- Lower half of a two-part clamp on a welding robot's arm. It holds one end of a flexing cable loop, and the cuff of the soft jacket round that loop.
- Axes: x across the cable, y along it, z up from the casting's milled pad. The cable's axis is at z = 30 mm, and the upper half meets this one there.
- Jacket cuff: 46 mm outside, soft, to be squeezed from y = 8 to 24.
- Behind it, from y = −8 to 8, a slit rubber liner 20.4 mm outside, with the 13 mm harness in it. A 2 mm flange on each end of the liner laps over the edges of its seat.
- The pad has two M5 threads at x = ±14, y = 0. The screws come down through the upper half.
- The tightest of its places is a pocket 58.4 mm wide.
- Light pulls, reversing with every arm movement; spatter.
- Four per robot, 3,200 a year.

Two things of different size must be gripped at once, so the half bore is stepped. It is 45 mm across for 16 mm, which pinches the 46 mm cuff, and then 20 mm across, which squeezes the 20.4 mm liner onto the harness. The jacket can't slide off and the harness can't creep.

The block is 58 × 32 × 30 mm, sawn and milled from 6061-T6 and anodised black. It rests flat on the pad, and the upper half closes solid on it, so the squeeze comes from the bores and not from how hard the fitter pulls.

The 5.5 mm screw holes stand beside the small bore, with 1.2 mm of wall to it at the split. Beside the cuff they would have to move out past x = 25, and only 1 mm would remain to the block's side. Under the cuff, 7.5 mm of metal is left.

The part in build123d (millimetres):

```python
"""Cable clamp."""

import math
from typing import NamedTuple
from build123d import *

def top(z, x=0, y=0):
    return Plane((x, y, z), (1, 0, 0), (0, 0, 1))


def near(y, x=0, z=0):
    return Plane((x, y, z), (1, 0, 0), (0, -1, 0))


def far(y, x=0, z=0):
    return Plane((x, y, z), (1, 0, 0), (0, 1, 0))


def rect(x0, x1, y0, y1, r=0):
    return [(x0, y0, r), (x1, y0, r), (x1, y1, r), (x0, y1, r)]


THREAD = {3: (0.5, 2.5, 3.4, 5.5, 2.5), 4: (0.7, 3.3, 4.5, 7, 3), 5: (0.8, 4.2, 5.5, 8.5, 4), 6: (1, 5, 6.6, 10, 5), 8: (1.25, 6.8, 9, 13, 6),
          10: (1.5, 8.5, 11, 16, 8), 12: (1.75, 10.2, 13.5, 18, 10), 14: (2, 12, 15.5, 21, 12), 16: (2, 14, 18, 24, 14)}


class Bolts(NamedTuple):
    """A set of screws. The plane is the tapped piece's face and looks toward the heads, which lie one grip above it."""
    size: int
    length: float
    grip: float
    points: list
    plane: Plane = Plane.XY
    through: float = 0  # thickness of a wall that is tapped right through

    def on(self, plane):
        return self._replace(plane=plane)

    @property
    def thread_depth(self):
        return self.through or self.length - self.grip + 2 * THREAD[self.size][0]

    @property
    def drill_depth(self):
        return self.through or self.thread_depth + 2 * THREAD[self.size][0]


class Seat(NamedTuple):
    """A bore, sunk from its plane, with a lead-in."""
    plane: Plane
    d: float
    depth: float
    lead: float = 0.5


JACKET_D, CLAMP_W, CLAMP_H, CLAMP_AXIS, CLAMP_SPAN = 46, 58, 57, 30, (-8, 24)
LINER_D = 20
CLAMP_SEATS = [Seat(far(CLAMP_SPAN[1], 0, CLAMP_AXIS), d, depth, lead) for d, depth, lead in ((JACKET_D - 1, 16, 1), (LINER_D, CLAMP_SPAN[1] - CLAMP_SPAN[0], 0))]  # on the jacket, and on the liner
CLAMP_BOLTS = Bolts(5, 50, 40, [(-14, 0), (14, 0)])  # at 6.5 kN each head bears with 200 MPa, and 6061-T6 takes 300
CLAMP_BLOCK = rect(-CLAMP_W / 2, CLAMP_W / 2, 0, CLAMP_AXIS)
CUT = Mode.SUBTRACT


def outline(corners):
    """A face in XY through corners (x, y) or (x, y, radius)."""
    points, arcs = [Vector(*c[:2]) for c in corners], []
    for k, corner in enumerate(corners):
        p, r = points[k], corner[2] if len(corner) > 2 else 0
        a, b = (points[k - 1] - p).normalized(), (points[(k + 1) % len(points)] - p).normalized()
        half = math.radians(a.get_angle(b)) / 2
        arcs.append((p + a * (r / math.tan(half)), p + (a + b).normalized() * (r / math.sin(half) - r), p + b * (r / math.tan(half))) if r else (p,))
    edges = []
    for before, arc in zip(arcs[-1:] + arcs, arcs):
        if (arc[0] - before[-1]).length > 1e-6:
            edges.append(Edge.make_line(before[-1], arc[0]))
        if len(arc) == 3:
            edges.append(Edge.make_three_point_arc(*arc))
    face = Face(Wire(edges))
    return face if face.normal_at().Z > 0 else -face


def prism(plane, corners, height, draft=0, edge=0):
    """The outline drawn out from its plane (backward if negative), narrowing by the draft, its far edge rounded."""
    face, way = plane * outline(corners), plane.z_dir * height
    solid = Solid.extrude_taper(face if height > 0 else -face, way, draft) if draft else Solid.extrude(face, way)
    return solid.fillet(edge, solid.faces().sort_by(Axis(plane.origin, way))[-1].edges()) if edge else solid


def spun(plane, section):
    """A half section (r, z) or (r, z, radius), turned about the plane's normal."""
    return plane * Solid.revolve(Plane.XZ * outline(section), 360, Axis.Z)


def rods(plane, points, d, start, end):
    return [Solid.make_cylinder(d / 2, end - start, Plane(plane.from_local_coords((x, y, start)), plane.x_dir, plane.z_dir)) for x, y in points]


def tap(*sets):
    holes = []
    for b in sets:
        r, core = b.size / 2, THREAD[b.size][1] / 2
        hole = spun(top(0), [(0, 0), (r, 0), (r, -b.thread_depth), *([] if b.through else [(core, -b.thread_depth), (core, -b.drill_depth)]), (0, -b.drill_depth)])
        holes += [b.plane.location * Pos(x, y) * hole for x, y in b.points]
    add(holes, mode=CUT)


def clear(b, counterbore=0, depth=0):
    add(rods(b.plane, b.points, THREAD[b.size][2], 0, b.grip), mode=CUT)
    if counterbore:
        add(rods(b.plane, b.points, counterbore, b.grip, b.grip + depth), mode=CUT)


def bore(*seats):
    for s in seats:
        r = s.d / 2
        mouth = [(r, -s.lead), (r + s.lead, 0)] if s.lead else [(r, 0)]
        add(spun(s.plane, [(0, 0), (0, -s.depth), (r, -s.depth), *mouth]), mode=CUT)


def clamp_half(section, *threads):
    """Two screws draw the cap down solid on the block and the block on the casting, which squeezes the jacket's cuff, and the liner on the harness behind it."""
    with BuildPart() as part:
        add(prism(near(CLAMP_SPAN[1]), section, CLAMP_SEATS[1].depth))
        bore(*CLAMP_SEATS)
        clear(CLAMP_BOLTS, 10, CLAMP_H)
        for b in threads:
            tap(b)
    return part.part


result = clamp_half(CLAMP_BLOCK)
```
